A turning laser scanner, 76 mm across and 0.19 kg, must be removable downwards from a robot's chassis without touching the electronics above. It stands in a 78 mm hole of a 3 mm plate, with its base level with the plate's underside; from the hole's centre the base has M3 threads on a 40 mm square, and the plate has M4 threads 48 mm to the left and right. This part holds the scanner there, square to the plate so that its beam stays level, and takes knocks of about 20 N. Below the plate there is room for 130 × 80 mm, 10 mm deep. One robot needs one, so 200 a year.

Scanner base and plate underside are on one level, so a flat strip across the hole does the job, and its flatness keeps the beam level. I cut it by laser from 3 mm 6061 and tumble it to take off the burrs.

It is 112 mm long, which puts 17 mm of each end on the plate beyond the 78 mm hole, with the M4 screws in that overlap. The width of 60 mm leaves 10 mm outside the scanner's screw centres. Four 3.4 mm holes and two 4.5 mm holes are all it needs.

A 20 N knock at the middle of the 96 mm span gives 0.48 N m and 5.3 MPa there; across each row of holes, 20 mm from the middle, it is 0.28 N m and 3.5 MPa. All screws go in from below: once the motor drivers under it are out, two of them free the scanner, and it drops out on its foot.

The model, in OpenSCAD:

```openscad
// Scanner foot.

$fn = 96;

WELL_CORNER = 8;
SCAN_PLATE_T = 3;
SCANNER_HOLES = 40;
SCANNER_FOOT = [112, 60];
SCANNER_FOOT_HOLES = 96;
// clearance holes
CLEAR_M3 = 3.4;
CLEAR_M4 = 4.5;

eps = 0.01;

module rounded_rectangle(size, r) {
    offset(r = r)
        square([size[0] - 2 * r, size[1] - 2 * r], center = true);
}

module hole(d) {
    translate([0, 0, -eps])
        cylinder(d = d, h = SCAN_PLATE_T + 2 * eps);
}

module foot() {
    difference() {
        linear_extrude(height = SCAN_PLATE_T)
            rounded_rectangle(SCANNER_FOOT, WELL_CORNER);

        for (x = [-1, 1], y = [-1, 1])
            translate([x * SCANNER_HOLES / 2, y * SCANNER_HOLES / 2, 0])
                hole(CLEAR_M3);

        for (x = [-1, 1])
            translate([x * SCANNER_FOOT_HOLES / 2, 0, 0])
                hole(CLEAR_M4);
    }
}

foot();
```
